A robot's cable harness passes through a window in a painted aluminium casting and must not chafe on its edges as the joint outside swings. The window is 62 wide and 88 high, with 8 mm corners, and 48 deep. One of its sides is open from 11 behind the face, where the harness turns off toward its clip. The bundle is 35 across. It runs through midway between the sides, with its centre 30 above the lower edge, and a clip farther along holds it. The lining has to stay in place without screws, keep coarse dust out, stand oil, and go on round a harness that can't be threaded through. 1,500 a year are wanted.

A rubber plate that is slightly too large for its window holds itself. I cut it by laser from a 10 mm slab of NBR, 62.8 by 88.8, so that it is squeezed by 0.4 on every side. The corners follow the window's. Ten millimetres is stiff enough to stay flat and takes only the first part of the window's depth. Flush with the face, it ends 1 mm short of the opening in the side.

The squeeze alone isn't a sure hold, though. The window is left as cast, and one of this size can come out about 1 mm too large, which is more than the 0.8 of squeeze across it. Above the eye, the slit takes up 0.5 of the sideways squeeze as well. So the plate is also bonded in, with nitrile rubber adhesive round its edge.

The eye is 34 across for a 35 bundle, so that the rubber closes on the cables and gives as they lean with the joint's swing. It needn't hold them, because the clip does that. An eye of 40 would let them lean freely, but would leave a ring 2.5 wide open to coarse dust. Nor does the rubber reach into the gaps between the cables, so these are filled with a soft, oil-resistant sealant where they pass through the eye. Between eye and metal there are 14 mm of rubber at the sides and 13 below.

From the eye a slit runs up to the top edge. It is a single cut, 0.5 wide, which the 0.8 of squeeze closes; a slit 2 wide would stay 1.2 open. The plate opens there, goes round the harness and is then pushed into the window.

In a window 1 mm too large even this cut would stand 0.7 open. So its two faces are bonded together with the same adhesive, once the plate is round the harness and before it is pushed in. Such a window then leaves up to 0.7 open at the plate's edges instead, and a bead of the sealant round them closes that.

The part in FreeCAD (millimetres):

```python
"""Duct liner. A slit rubber plate that keeps the harness off the window's cast edges.

x runs across the window, y up and z outward. The origin is on the joint's axis, so the
window's middle is at x = -257 and its lower edge at y = 204.
"""

import FreeCAD as App
import Part
from FreeCAD import Vector

TRUNK_CLIP = 36

DUCT_WINDOW, DUCT_LINER, DUCT_EYE = (-288, -226, 204, 292), 10, (-257, 234)

(x0, x1, z0, z1), (x, z) = DUCT_WINDOW, DUCT_EYE

plate = Part.makeBox(x1 - x0 + 0.8, z1 - z0 + 0.8, DUCT_LINER, Vector(x0 - 0.4, z0 - 0.4, 0))
corners = [e for e in plate.Edges if e.BoundBox.ZLength > DUCT_LINER / 2]
plate = plate.makeFillet(8.4, corners)

# The eye is 1 smaller than the bundle, to keep dust out; the slit is a single cut, bonded shut round the harness
eye = Part.makeCylinder((TRUNK_CLIP - 2) / 2, DUCT_LINER + 2, Vector(x, z, -1))
slit = Part.makeBox(0.5, z1 + 2 - z, DUCT_LINER + 2, Vector(x - 0.25, z, -1))

result = plate.cut(eye).cut(slit)
Part.show(result)
```
